Design the moving rod of an electric cylinder. It carries 1,450 N both ways at up to 305 mm/s over a 304.8 mm stroke, and about 3 kN in an overrun, and its outside is washed down. Its two end faces, 349.5 mm apart, are the seats of its neighbours: at the front a rod end with an M22 × 1 plug 12 mm long, at the rear a ball nut with an M22 × 1 nose 10 mm long. It slides in a 25 mm bush, a lip seal and a wiper, which are fitted over its front end. A 15 mm screw turns inside it, with a 20.6 mm plastic guide on its tip that runs along the bore. 1,000 are needed each year.

The screw has to disappear inside the rod, so the rod is a tube. Drawn 304 stainless resists washing and needs only facing, threading and centreless grinding.

The outside is ground to 24.97 mm, a running fit in the 25 mm bush and a smooth track for the seal. The bore is 21 mm, which is also the tapping size for M22 × 1, so both threads are cut without a counterbore. It gives the tip guide 0.4 mm of play. Each thread is 15 mm deep, longer than either plug, so the shoulders seat first.

The front end tapers from 24.2 mm to full size over 1 mm, so that it opens the seal lips without cutting them. The rear end, with its 0.5 mm chamfer, is the weakest section: 3,000 N on π/4 × (23.97² − 22²) = 71 mm² is 42 MPa. 304 can't be hardened by heat treatment, so the surface must be kept from scratches.

CAD program (CadQuery, mm):

```python
"""Thrust tube."""

import cadquery as cq

LEAD_IN = 0.5
ROD_D, ROD_PLAY = 25, 0.03  # f7
ROD_GROUND = ROD_D - ROD_PLAY
X_ROD = -5  # front end of the thrust tube, rod in
ROD_NOSE_D, ROD_NOSE_L = 24.2, 1  # the seals' lead-in, which ends ahead of the wiper's lip
ROD_BORE, ROD_THREAD, ROD_THREAD_L = 21, 22, 15  # M22 x 1 in both ends
X_HUB = 389
NEEDLE_D = 2
RACE_T = 1
REAR_BUMPER_T = 8
HUB_RECESS = 1
X_REAR_BUMPER = X_HUB + HUB_RECESS - REAR_BUMPER_T
X_NEEDLES = X_REAR_BUMPER - RACE_T - NEEDLE_D
X_REAR_STOP = X_NEEDLES - RACE_T
OVERRUN = 1.5  # between the nut and the rear stop, rod in; 1.2 is left at the front, rod out
NUT_L = 32
X_NUT = X_REAR_STOP - OVERRUN - NUT_L
ROD_L = X_NUT - X_ROD


def half_section(*outline):
    """The outline (diameter, z) to revolve about z."""
    return cq.Workplane("XZ").polyline([(d / 2, z) for d, z in outline]).close()


tube = half_section(
    (ROD_THREAD, 0), (ROD_NOSE_D, 0), (ROD_GROUND, ROD_NOSE_L),
    (ROD_GROUND, ROD_L - LEAD_IN), (ROD_GROUND - 2 * LEAD_IN, ROD_L), (ROD_THREAD, ROD_L),
    (ROD_THREAD, ROD_L - ROD_THREAD_L), (ROD_BORE, ROD_L - ROD_THREAD_L),
    (ROD_BORE, ROD_THREAD_L), (ROD_THREAD, ROD_THREAD_L),
).revolve(360, (0, 0, 0), (0, 1, 0))

result = tube
```
